Future work-holding fixtures will be built up on blank base plates, which wait on a rack inside a machine. Design that plate.

- One person lifts it: at most 25 kg with its four locating pucks of 1.7 kg each.
- The pucks screw in from above with M12 threads 16 mm long, at the corners of a 284 × 680 mm rectangle. Their seats are 96 mm across and may overhang the edge by 10 mm.
- Fixture parts are bolted on with M12 screws.
- The rack has two level arms, 50.8 mm wide. From the plate's centre they lie at y = ±150 mm and reach from x = −172 to 228 mm.
- On each arm a 16 mm peg stands 36 mm high at x = 100 mm. The plate must lie flat and must not slide off toward −x.
- The rack takes plates up to 450 × 850 mm. Three a machine, 60 a year.

The weight limit and the M12 threads settle material and thickness. In 19.05 mm 6061 the plate weighs about 13 kg, or 20 kg with its pucks. The same plate in steel would weigh about 38 kg. The thickness also takes the full 16 mm of puck thread.

The outline is 400 × 760 mm with 30 mm corners cut off. It is profile-cut, then drilled and tapped, and stays bare. The puck seats overhang the short edges by 8 mm, within what is allowed.

Two slots of 230 × 84 mm lie over the rack's arms. Each takes a peg, whose edge stands 7 mm from the slot's end, so the plate stops after 7 mm if it slides outward. The plate bears on the arms beyond both ends of the slots. They also save 1.8 kg.

Sixteen 13.5 mm holes take M12 screws for fixture parts. A 92 mm hole is cut in the centre.

The part in build123d (millimetres):

```python
"""Spare plate."""

import math
from collections import namedtuple
from build123d import *

Holes = namedtuple("Holes", "spots way d depth kind", defaults=["through"])  # through, from behind, countersunk, flush, tapped (fine, through), reamed (jig, through)
Seat = namedtuple("Seat", "at way d depth cored lead", defaults=[0, 0])  # round pocket; cored: the hole that is there; lead: lead-in
Facing = namedtuple("Facing", "at way length width")
RingFace = namedtuple("RingFace", "at way d inner")
Pocket = namedtuple("Pocket", "at way length width depth corner")
Groove = namedtuple("Groove", "at way inner d depth")  # a ring groove in a face
WAYS = {"+X": Vector(1, 0, 0), "-X": Vector(-1, 0, 0), "+Y": Vector(0, 1, 0), "-Y": Vector(0, -1, 0), "+Z": Vector(0, 0, 1), "-Z": Vector(0, 0, -1)}
PITCH = {3: 0.5, 4: 0.7, 5: 0.8, 6: 1, 8: 1.25, 10: 1.5, 12: 1.75, 16: 2}  # ISO 261 coarse
CLEAR = {3: 3.4, 4: 4.5, 5: 5.5, 6: 6.6, 8: 9, 10: 11, 12: 13.5, 16: 17.5}  # ISO 273 medium
DRAFT = 1.5  # on sand castings
SKIM = 10  # the face mill clears this much over a faced pad
PORT_PITCH = 1  # oil ports M10 x 1, for plugs to DIN 908
FLUSH_HEAD = 17.92
SINK = 1.5


def facing(at, way):
    """The plane through a point that looks along a way."""
    return Plane(origin=at, x_dir=(0, 1, 0) if "X" in way else (1, 0, 0), z_dir=WAYS[way])


def polar(radius, angle):
    return radius * math.cos(math.radians(angle)), radius * math.sin(math.radians(angle))


SLAB = 19.05
RACK_HALF = 150
SPARE_TAPS = Holes([(x, y, SLAB) for x in (-142, 142) for y in (-340, 340)], "+Z", 12, SLAB, "tapped through")
SPARE_HOLES = Holes([(u * x, v * y, SLAB) for x, y in ((175, 60), (175, 230), (45, 350), (45, 290)) for u in (-1, 1) for v in (-1, 1)], "+Z", CLEAR[12], SLAB)


def rod(d, start, end, plane=Plane.XY):
    return Solid.make_cylinder(d / 2, end - start, plane.offset(start))


def revolved(profile, plane=Plane.XY, blend=0):
    """A profile of (radius, height) turned about the plane's normal; blend rounds its corners."""
    with BuildPart() as body:
        with BuildSketch(Plane.XZ) as half:
            Polygon(*profile, align=None)
            if blend:
                fillet(half.vertices().filter_by(lambda corner: corner.X > 0), blend)
        revolve(axis=Axis.Z)
    return plane * body.part.solid()


def hull(circles, grow=0):
    """The face inside a band drawn round circles (x, y, radius), which are listed anticlockwise."""
    rounds = [(Vector(x, y), r + grow) for x, y, r in circles]
    pairs = list(zip(rounds, rounds[1:] + rounds[:1]))
    normals = [math.degrees(math.atan2((b - a).Y, (b - a).X) - math.acos((ra - rb) / (b - a).length)) for (a, ra), (b, rb) in pairs]
    edges = []
    for k, ((a, ra), (b, rb)) in enumerate(pairs):
        before, after = normals[k - 1], normals[k]
        arc = [a + Vector(polar(ra, angle)) for angle in (before, before + (after - before) % 360 / 2, after)]
        edges += [Edge.make_three_point_arc(*arc), Edge.make_line(arc[2], b + Vector(polar(rb, after)))]
    return Face(Wire(edges))


def oblong(x0, x1, y0, y1, r):
    return [(x0 + r, y0 + r, r), (x1 - r, y0 + r, r), (x1 - r, y1 - r, r), (x0 + r, y1 - r, r)]


def drafted(circles, start, end, plane=Plane.XY, draft=DRAFT, blend=0, grow=0):
    """An outline extruded along the plane's normal; it narrows toward its end, whose edge is rounded by blend."""
    with BuildPart() as body:
        extrude(hull(circles, grow), amount=abs(end - start), taper=draft)
        if blend:
            fillet(body.faces().sort_by(Axis.Z)[-1].edges(), blend)
    solid = body.part.solid()
    return plane.offset(start) * (solid if end > start else solid.mirror(Plane.XY))


def drilled_depth(holes):
    """How deep the drill's full diameter goes."""
    return holes.depth + {"tapped": 2 * PITCH.get(holes.d, 0), "reamed": 1, "jig reamed": 0.05}.get(holes.kind, 0)


def thread_pitch(holes):
    return PORT_PITCH if "fine" in holes.kind else PITCH[holes.d] if "tapped" in holes.kind else 0


def drill_size(holes):
    if "reamed" in holes.kind and holes.d > 13:
        return round(math.floor((holes.d - 0.1) * 64 / IN) * IN / 64, 3)
    return round(holes.d - (0.2 if "reamed" in holes.kind else thread_pitch(holes)), 1)


def countersink(holes):
    """The depth of the cone for a rivet nut's head, or for a flush screw's."""
    return {"countersunk": SINK, "flush": (FLUSH_HEAD - holes.d) / 2}.get(holes.kind, 0)


def machine(*cuts):
    """Takes faces, seats, keyways and holes off the piece being built."""
    for cut in cuts:
        if isinstance(cut, Holes):
            r, core, deep = cut.d / 2, drill_size(cut) / 2, drilled_depth(cut)
            tip = [(core, -cut.depth), (core, -deep), (0, -deep - 0.36 * core)] if deep > cut.depth else [(0, -cut.depth)]
            mouth = [(r + sink, 0), (r, -sink)] if (sink := countersink(cut)) else [(r, 0)]
            hole = revolved([(0, 0), *mouth, (r, -cut.depth), *tip])
            add([facing(spot, cut.way) * hole for spot in cut.spots], mode=Mode.SUBTRACT)
            continue
        plane = facing(cut.at, cut.way)
        if isinstance(cut, Seat):
            mouth = [(cut.d / 2 + cut.lead, 0), (cut.d / 2, -cut.lead)] if cut.lead else [(cut.d / 2, 0)]
            tool = revolved([(0, 0), *mouth, (cut.d / 2, -cut.depth), (0, -cut.depth)], plane)
        elif isinstance(cut, RingFace):
            tool = rod(cut.d, 0, SKIM, plane)
        elif isinstance(cut, Groove):
            tool = revolved([(cut.inner / 2, 0), (cut.d / 2, 0), (cut.d / 2, -cut.depth), (cut.inner / 2, -cut.depth)], plane)
        elif isinstance(cut, Pocket):
            tool = drafted(oblong(-cut.width / 2, cut.width / 2, -cut.length / 2, cut.length / 2, cut.corner), -cut.depth, 1, plane, 0)
        elif isinstance(cut, Facing):
            tool = drafted(oblong(-cut.length / 2, cut.length / 2, -cut.width / 2, cut.width / 2, 25), 0, SKIM, plane, 0)
        else:
            ends = [(0, side * (cut.length - cut.width) / 2, cut.width / 2) for side in (-1, 1)]
            tool = drafted(ends, -cut.depth, 1, plane, 0)
        add(tool, mode=Mode.SUBTRACT)


def spare_plate_blank():
    with BuildPart() as spare:
        with BuildSketch() as outline:
            Rectangle(400, 760)
            chamfer(outline.vertices(), 30)
            Circle(46, mode=Mode.SUBTRACT)
            with Locations((0, -RACK_HALF), (0, RACK_HALF)):
                SlotOverall(230, 84, mode=Mode.SUBTRACT)
        extrude(amount=SLAB)
    return spare.part


with BuildPart() as spare:
    add(spare_plate_blank())
    machine(SPARE_TAPS, SPARE_HOLES)

result = spare.part
```
